A motor pod sits near the end of a drone's round arm. Its back has an open slot where the arm enters, and this part closes it.

Datum: motor axis and arm centre line; x points away from the body, z up, in mm.

- The arm is a carbon tube 60 across. It must not be drilled here.
- The pod's back is a flat face at x −88, from z −47 to 56. Its slot is 61 to 63 wide and open from the tube to the top.
- Rotor blades sweep above z 115.
- The motor's bell turns above z 58, and reaches out to x −95.
- The part slides along the tube from its outer end, before the pod is fitted, and must then stay put.
- It carries no flight load, only downwash, rain, washing and knocks.
- 480 a year.

The part must grip a tube that can't be drilled, so it is a slit collar with a pinch screw. PA6-GF30 is stiff enough to clamp and takes knocks.

The collar is 42 mm long and 108 mm across. A hollow neck runs from it to the pod's back. At its widest the neck is about 92 mm, and at the top still 66 mm, so it covers the slot to within about 3 mm of its top.

It is moulded along the tube's axis, and everything is cored that way. The collar is a cup open toward the body, with a thin ring round the tube, a rim and a 1.8 mm web, so there is no thick lump to sink.

A moulded bore would taper and grip at one end only. It is moulded small and then bored straight to 60.1 mm.

The slit, about 3 mm wide, ends in a lug on top. There an M4 screw crosses it at z 66, well below the blades. Its head and nut bear on the moulded cheeks of the slit; its 4.5 mm hole, and a 12 mm hole through each side of the lug to reach them, are drilled afterwards. The lug rises to z 82, but it ends at x −114, 19 mm short of the motor's bell; the neck, whose top is at z 53, passes 5 mm under the bell.

The model, in build123d:

```python
"""Pod collar."""

import math
from collections import namedtuple
from functools import cache
from build123d import *

SIDES = (-1, 1)  # left, right
X = Vector(1, 0, 0)
Y = Vector(0, 1, 0)
Bore = namedtuple("Bore", "at way d depth")  # a round hole: its mouth, its direction into the piece, its size
CLEAR = {2.5: 2.9, 3: 3.4, 3.5: 4, 4: 4.5, 5: 5.5, 6: 6.6, 8: 8.1}  # holes that screws pass through
TUBE_D = 60
POD_BACK = -88
NECK_TO, COLLAR_TO, COLLAR_D, COLLAR_BORE, LUG_D, LUG_Z, SLIT = -114, -156, 108, TUBE_D + 0.1, 36, 64, 3
NECK = [(26, -44), (46, -20), (46, 30), (33, 53)]  # the right half of its section
WALL = 1.8
DRAFT = 0.01


def drill(bores):
    """Cuts holes in the part that is being built."""
    add([Solid.make_cylinder(b.d / 2, b.depth, Plane(Vector(b.at), z_dir=Vector(b.way))) for b in bores], mode=Mode.SUBTRACT)


def drafted(d, tip, root):
    """The profile of a boss or pocket that is d across at its tip and widens toward its root."""
    return [(0, tip), (d, tip), (d + 2 * DRAFT * abs(root - tip), root), (0, root)]


def tapered(plane, corners, length, lean=DRAFT):
    """A prism from a plane that narrows as it goes, or widens if lean is negative."""
    with BuildPart() as prism:
        with BuildSketch(plane):
            Polygon(*corners, align=None)
        extrude(amount=length, dir=plane.z_dir, taper=math.degrees(math.atan(lean)))
    return prism.part


def oblong(u, v):
    return [(u[0], v[0]), (u[1], v[0]), (u[1], v[1]), (u[0], v[1])]


def turned(profile):
    """A body of revolution about z through (diameter, z) points."""
    with BuildPart() as body:
        with BuildSketch(Plane.XZ):
            with BuildLine():
                Polyline([(d / 2, z) for d, z in profile], close=True)
            make_face()
        revolve(axis=Axis.Z)
    return body.part


def across(v, side):
    return Vector(v.X, side * v.Y, v.Z)


COLLAR_L, COLLAR_CHEEK = NECK_TO - COLLAR_TO, SLIT / 2 + 3
COLLAR_SCREW = Vector((NECK_TO + COLLAR_TO) / 2, COLLAR_CHEEK + DRAFT * (COLLAR_L / 2 + 4), LUG_Z + 2)
COLLAR_HOLES = [*(Bore(across(COLLAR_SCREW + Y * 14, side), Y * -side, 12, 7) for side in SIDES), Bore(COLLAR_SCREW + Y, -Y, CLEAR[4], 2 * COLLAR_CHEEK + 2)]


def inboard(x):
    """A plane across the arm that looks toward the body; its u is -y and its v is z."""
    return Plane((x, 0, 0), x_dir=-Y, z_dir=-X)


@cache
def collar_hollow():
    """The bore, the slit, the neck's room and the lug's two pockets: all open toward the motor."""
    section = [*((y - 1.6, z - math.copysign(1.6, z)) for y, z in NECK), *((1.6 - y, z - math.copysign(1.6, z)) for y, z in NECK[::-1])]
    with BuildPart() as hollow:
        add(Pos(0, 0, LUG_Z) * Plane.YZ.location * turned(drafted(LUG_D - 5, COLLAR_TO - 1, NECK_TO + 1)))
        add(tapered(inboard(NECK_TO + 2), oblong((-COLLAR_CHEEK, COLLAR_CHEEK), (0, 100)), COLLAR_L + 6, -DRAFT), mode=Mode.SUBTRACT)
        add(tapered(inboard(NECK_TO + 2), oblong((-30, 30), (0, NECK[-1][1] + 1)), COLLAR_L + 6, -DRAFT), mode=Mode.SUBTRACT)
        add(tapered(inboard(POD_BACK), section, POD_BACK - NECK_TO))
        add(Plane.YZ * turned([(0, COLLAR_TO), (TUBE_D - 2, COLLAR_TO), (TUBE_D - 0.5, NECK_TO + 1), (0, NECK_TO + 1)]))
        add(tapered(inboard(POD_BACK), oblong((-SLIT / 2 - 0.5, SLIT / 2 + 0.5), (0, 90)), POD_BACK - COLLAR_TO + 6))
    return hollow.part


@cache
def collar_moulding():
    """The pod's neck and its slit collar."""
    lean, floor = 2 * DRAFT * COLLAR_L, NECK_TO - WALL
    with BuildPart() as collar:
        add(Plane.YZ * turned(drafted(COLLAR_D - lean, COLLAR_TO, NECK_TO)))
        add(Pos(0, 0, LUG_Z) * Plane.YZ.location * turned([(0, COLLAR_TO - 4.5), (10, COLLAR_TO - 4.5), (12, COLLAR_TO - 3), (LUG_D - 5, COLLAR_TO - 3), *drafted(LUG_D - lean, COLLAR_TO, NECK_TO)[1:]]))
        add(Plane.YZ * turned([(TUBE_D + 6.5, floor), (COLLAR_D - 6, floor), (COLLAR_D - 6 + 2 * lean, COLLAR_TO - 4), (TUBE_D + 6.5 - 2 * lean, COLLAR_TO - 4)]), mode=Mode.SUBTRACT)
        add(tapered(inboard(NECK_TO), oblong((-COLLAR_CHEEK, COLLAR_CHEEK), (TUBE_D / 2 + 1, COLLAR_D / 2)), COLLAR_L))
        add(tapered(Plane.YZ.offset(floor), [*((y + 0.3, z) for y, z in NECK), *((-y - 0.3, z) for y, z in NECK[::-1])], POD_BACK - floor))
        add(collar_hollow(), mode=Mode.SUBTRACT)
    return collar.part


@cache
def make_pod_collar():
    with BuildPart() as collar:
        add(collar_moulding())
        drill([*COLLAR_HOLES, Bore((COLLAR_TO, 0, 0), X, COLLAR_BORE, COLLAR_L)])
    return collar.part


result = make_pod_collar()
```
